The floor feet of a work positioner are square steel tubes, 80 x 80 x 4 mm, with their outer corners rounded by 8 mm. Their ends are cut at a slope so that people don't trip on them, and each end has to be closed.

- The slope starts at the tube's top and falls 58 mm over 80 mm of length. Below it, the last 22 mm of the end is vertical.
- Grinding dust and spatter must stay out of the tube.
- The closure may stand out by no more than 10 mm past the tube's end, and must not touch the floor.
- It has to stand kicks and pallet-truck wheels, and is painted with the foot.
- 640 are needed a year.

The opening has two flat faces, a slope and a short upright. Two separate plates would need a seam across the corner, just where shoes and wheels hit. One strip of 3 mm S235, laser-cut and bent once by 54°, covers both and leaves a rounded edge there.

It is the same steel as the tube, so it welds on directly. The strip is 76 mm wide on an 80 mm tube and stops 3 mm short of the slope's upper end. This leaves a ledge of tube wall for the weld bead on three sides. The lower edge ends 2 mm above the floor. It is welded too, before the foot is set down, because the upright stands 1 mm off the tube's end and dust would get in through the slit. This bead must not stand out below the tube.

The cap stands 4 mm past the tube's end.

The strip's four corners are rounded by 6 mm in the laser-cut blank. Square ones would overhang the tube's rounded ones by up to 1 mm, and the bead would have no ledge there. With the radius, the strip stays 2 mm inside the tube's outline at the lower corners and about 1.3 mm at the upper ones, where the slope draws the tube's rounding out.

The part in FreeCAD (millimetres):

```python
"""Foot cap."""

import FreeCAD as App
import Part
from FreeCAD import Vector

Y = Vector(0, 1, 0)
TUBE = 80
FOOT_LENGTH = 930
FOOT_SHOULDER = 382
FOOT_TIP = 22
CAP_T = 3
CAP_CORNER = 6  # the tube's own 8, less 2 for the bead


def folded(path, t, r):
    """The section of a sheet bent once along a path of three points, to the right; the sheet lies to the path's left, and r is the inner radius."""
    start, corner, end = path
    left_a = (corner - start).normalize().cross(Y)
    left_b = (end - corner).normalize().cross(Y)
    mitre = (left_a + left_b) / (1 + left_a.dot(left_b))
    centre = corner - mitre * r
    middle = (left_a + left_b).normalize()
    inner = [centre + d * r for d in (left_a, middle, left_b)]
    outer = [centre + d * (r + t) for d in (left_a, middle, left_b)]
    back_start = start + left_a * t
    back_end = end + left_b * t
    edges = [
        Part.LineSegment(start, inner[0]).toShape(),
        Part.Arc(*inner).toShape(),
        Part.LineSegment(inner[2], end).toShape(),
        Part.LineSegment(end, back_end).toShape(),
        Part.LineSegment(back_end, outer[2]).toShape(),
        Part.Arc(*outer[::-1]).toShape(),
        Part.LineSegment(outer[0], back_start).toShape(),
        Part.LineSegment(back_start, start).toShape(),
    ]
    return Part.Face(Part.Wire(edges))


FOOT_END = FOOT_LENGTH / 2 - CAP_T


def make_foot_cap():
    """Closes the sloped end of a foot; x runs along the foot from the middle of its length, and z = 0 is the floor. It stops short of the rims, to leave room for the bead."""
    slope = Vector(FOOT_SHOULDER - FOOT_END, 0, TUBE - FOOT_TIP)
    top = Vector(FOOT_END, 0, FOOT_TIP) + slope * ((slope.Length - 3) / slope.Length)
    bend = Vector(FOOT_END + 1, 0, FOOT_TIP - slope.z / -slope.x)
    section = folded([top, bend, Vector(FOOT_END + 1, 0, 2)], CAP_T, CAP_T)
    half = TUBE / 2 - 2
    section.translate(Vector(0, -half, 0))
    cap = section.extrude(Vector(0, 2 * half, 0))
    corners = [e for e in cap.Edges if abs(e.Length - CAP_T) < 0.001]
    return cap.makeFillet(CAP_CORNER, corners)  # the blank's four corners: their edges are as short as the sheet is thick


result = make_foot_cap()
Part.show(result)
```
